A fixed circuit breaker of 42 kg stands on two rails, and this bracket carries its right flank, is earthed through it, and takes the hook of a lifting sling. From the front M10 rail bolt, the rear one lies 150 mm behind and the upright fixing plane 14 mm inboard; on that plane a spacer 18 mm across with an M8 bolt bears 28 mm behind and 48 mm above the rail, and a 22 mm housing boss with an M8 thread 139 mm behind and 243 mm above, while the housing's shoulder juts out beyond the plane from 256 mm up. Behind the web, 8.5 mm inboard of the plane, stands a steel side plate that reaches 201 mm up. The rail bolts have 18 mm washers with 43 mm of room outboard, the charging lever may be pulled forward with 250 N at 229 mm above the rails, 70 % of it borne here, and 20,000 are made a year. The left bracket is this one's mirror image and takes the breaker's M12 earth bolt, 103 mm behind the front rail bolt and 32 mm above the rail; this one is earthed through the spacer.

The two fixing directions, upright at the housing and level at the rail, call for an angle: a web and an outward foot, stamped from 3 mm DC01 with a single bend. The bend's inside radius is only 1.5 mm, so the flat seat begins 9.5 mm from the bolt's axis and an 18 mm washer lies clear of it.

Pulling the lever lifts the rear bolt with 0.7 x 250 x 229 / 150 = 267 N. At 12.5 mm from the web's middle, spread over only 30 mm of the foot, that bends it with 74 MPa. Two beads, 1.5 mm high, stiffen the web against sideways bending.

The web reaches 252 mm up, just under the housing's shoulder. The sling's hook goes into a 25 mm hole, 105 mm behind the front rail bolt and 187 mm above the rails. Summed from its parts, the breaker's centre of mass lies about 170 mm above the rails and 105 mm behind the front rail bolt. The hole puts the hook about 30 mm straight above it and leaves 12.5 mm of web over the hook. From a slot lower in the web, with its top edge 149 mm above the rails, the breaker would hang some 20 mm below its centre of mass and turn over in the sling. The hook's tip may be 8 mm thick at most, to pass between web and side plate. The 13 mm hole low in the web is the earth bolt's, and stays empty here. The bracket is tumbled and powder coated, with the earthing face, where the spacer bears round the lower M8 hole, masked so that it makes contact.

The part in CadQuery (millimetres):

```python
"""Right bracket.

x runs outboard from the breaker's middle, y rearward from its front, z up from the rails.
The front rail bolt stands at x = 172, y = 83.
"""

import cadquery as cq


def row(count, pitch, middle=0):
    return [middle + (k - (count - 1) / 2) * pitch for k in range(count)]


CLEAR = {3: 3.4, 4: 4.5, 5: 5.5, 6: 6.6, 8: 9, 12: 13}
BRACKET_X, BRACKET_T, BRACKET_Y = 158, 3, (48, 268)
BRACKET_EDGE = [(BRACKET_Y[1], 121), (240, 128), (240, 148), (262, 150), (258, 211), (234, 232), (232, 252), (203, 252), (195, 228), (208, 212), (160, 212), (104, 143), (BRACKET_Y[0], 143)]
LIFTING_HOLE, LIFTING_HOLE_D = (188, 187), 25  # its top edge lies 30 above the breaker's centre of mass
FOOT_HALF, FOOT_HOLE, FOOT_SPAN, FOOT_HOLES = 189, 12, 344, row(2, 150, 158)
FOOT_BEND = 1.5  # leaves a flat seat for an M10 socket screw on its 18 mm washer
LOWER_BOLT, UPPER_BOLT, EARTH_BOLT = (111, 48), (222, 243), (186, 32)
BEADS, BEAD_H, BEAD_R = [(78, 96, 16, 78), (183, 201, 50, 80)], 1.5, 8


def across(x, y=0, z=0):
    return cq.Workplane("YZ", origin=(x, y, z))


def rects(x, spans, r, depth, taper=0):
    """Rounded rectangles, each (from, to, from, to), extruded along x."""
    solids = cq.Workplane("YZ")
    for y0, y1, z0, z1 in spans:
        sketch = cq.Sketch().rect(y1 - y0, z1 - z0).vertices().fillet(r)
        solids = solids.union(
            across(x, (y0 + y1) / 2, (z0 + z1) / 2).placeSketch(sketch).extrude(depth, taper=taper)
        )
    return solids


def make_right_bracket():
    t, (front, rear) = BRACKET_T, BRACKET_Y
    face = BRACKET_X + t
    outer = t + FOOT_BEND

    web = (
        across(BRACKET_X)
        .polyline([(front, 2 * t), (rear, 2 * t), *BRACKET_EDGE])
        .close()
        .extrude(t)
        .edges("|X")
        .filter(lambda e: e.Center().z > 100)
        .fillet(2)
    )
    foot = (
        cq.Workplane("XZ", origin=(0, front, 0))
        .moveTo(BRACKET_X, 3 * t)
        .lineTo(BRACKET_X, outer)
        .tangentArcPoint((outer, -outer))
        .lineTo(FOOT_HALF, 0)
        .lineTo(FOOT_HALF, t)
        .lineTo(face + FOOT_BEND, t)
        .tangentArcPoint((-FOOT_BEND, FOOT_BEND))
        .lineTo(face, 3 * t)
        .close()
        .extrude(front - rear)
        .edges("|Z")
        .edges(">X")
        .fillet(3)
    )
    bracket = web.union(foot).cut(across(BRACKET_X, *LIFTING_HOLE).circle(LIFTING_HOLE_D / 2).extrude(t))

    # stiffening beads
    bracket = bracket.union(rects(face, BEADS, BEAD_R, BEAD_H, 45))
    bracket = bracket.cut(rects(BRACKET_X, BEADS, BEAD_R, BEAD_H, 45))

    bolts = across(BRACKET_X).pushPoints([LOWER_BOLT, UPPER_BOLT]).circle(CLEAR[8] / 2).extrude(t)
    earth = across(BRACKET_X).pushPoints([EARTH_BOLT]).circle(CLEAR[12] / 2).extrude(t)
    foot_holes = (
        cq.Workplane("XY")
        .pushPoints([(FOOT_SPAN / 2, y) for y in FOOT_HOLES])
        .circle(FOOT_HOLE / 2)
        .extrude(t)
    )
    return bracket.cut(bolts).cut(earth).cut(foot_holes)


result = make_right_bracket()
```
